A hydraulic actuator on a shake table needs an end fitting that holds its swivel bearing. Sixteen are needed a year.

- Bearing: outer ring 105 mm in diameter and 40 mm wide, centred on the datum. It must stay put sideways and be replaceable.
- Actuator: an M36 × 2 stud, 55 mm long, on the bearing's centre line. Its shoulder seats 150 mm from the bearing's centre.
- Clevis: two cheeks 124 mm apart, reaching 68 mm past the pin's centre towards the actuator. The clevis floor is 112 mm behind the pin.
- Motion: ±16° of tilt between the cheeks and ±45° of swing about the pin.
- Load: 256 kN push and pull in normal work, 341 kN at peak, reversing.
- Dry hall.

The load reverses, so I want a solid ring with low stress and no weld. The eye is flame cut from 76.2 mm S355 plate, then bored, faced and tapped.

A 76 mm outer radius leaves 23.5 mm of steel round the bearing. The two sides together hold about 3,700 mm², so 341 kN gives 92 MPa. At 16° of tilt the ring's corner reaches 38.1 × cos 16° + 76 × sin 16° = 58 mm from the middle, inside the cheeks' 62 mm.

The bore narrows to 97 mm on one side as a shoulder for the bearing. A circlip groove on the other side holds it and lets it come out. The sides run as tangents to a foot 120 mm wide, which seats the actuator's shoulder. The thread is 59 mm deep, so the 55 mm stud never bottoms before the shoulder seats.

The model, in CadQuery:

```python
"""Heavy eye."""

import math
import cadquery as cq

T76 = 76.2
race, race_w, clip, clip_groove = 105, 40, 4, 109  # takes a GE 60 FW-2RS
eye_r, eye_t, eye_l, eye_foot = 76, T76, 150, 120
stud = 55
ROD_THREAD, ROD_PITCH = 36, 2  # joins eyes, load cells, rods and pistons
RACE_SHOULDER, CLIP_PLAY, LEAD_IN = 8, 0.15, 1


def tapped(y, size, depth, pitch):
    """A thread, with its core drilled three pitches further."""
    d = size - pitch
    drilled = depth + 3 * pitch
    # A drill ends in its point.
    corners = [
        (0, y),
        (size / 2, y),
        (size / 2, y + depth),
        (d / 2, y + depth),
        (d / 2, y + drilled),
        (0, y + drilled + 0.3 * d),
    ]
    return cq.Workplane("XY").polyline(corners).close().revolve(360, (0, 0, 0), (0, 1, 0))


def groove(r, floor, z, width):
    """The corners of a groove, for a profile that runs toward +z."""
    return [(r, z), (floor, z), (floor, z + width), (r, z + width)]


def rounded_outline(radius, left, right):
    """A circle about the origin, and its tangents down to two corners."""
    return (
        cq.Workplane("XY")
        .moveTo(*left)
        .lineTo(*right)
        .lineTo(*tangent_point(radius, right, 1))
        .threePointArc((0, radius), tangent_point(radius, left, -1))
        .close()
    )


def tangent_point(radius, corner, side):
    angle = math.atan2(corner[1], corner[0]) + side * math.acos(radius / math.hypot(*corner))
    return radius * math.cos(angle), radius * math.sin(angle)


def eye_bore():
    """From the shoulder's side: the seat of the outer ring, and the groove of its circlip."""
    r, ring, face = race / 2, race_w / 2, eye_t / 2
    corners = [
        (0, -face),
        (r - RACE_SHOULDER / 2, -face),
        (r - RACE_SHOULDER / 2, -ring),
        (r, -ring),
        *groove(r, clip_groove / 2, ring, clip + CLIP_PLAY),
        (r, face - LEAD_IN),
        (r + LEAD_IN, face),
        (0, face),
    ]
    return cq.Workplane("XZ").polyline(corners).close().revolve(360, (0, 0, 0), (0, 1, 0))


result = (
    rounded_outline(eye_r, (-eye_foot / 2, -eye_l), (eye_foot / 2, -eye_l))
    .extrude(eye_t / 2, both=True)
    .cut(eye_bore())
    .cut(tapped(-eye_l, ROD_THREAD, stud + 2 * ROD_PITCH, ROD_PITCH))
)
```
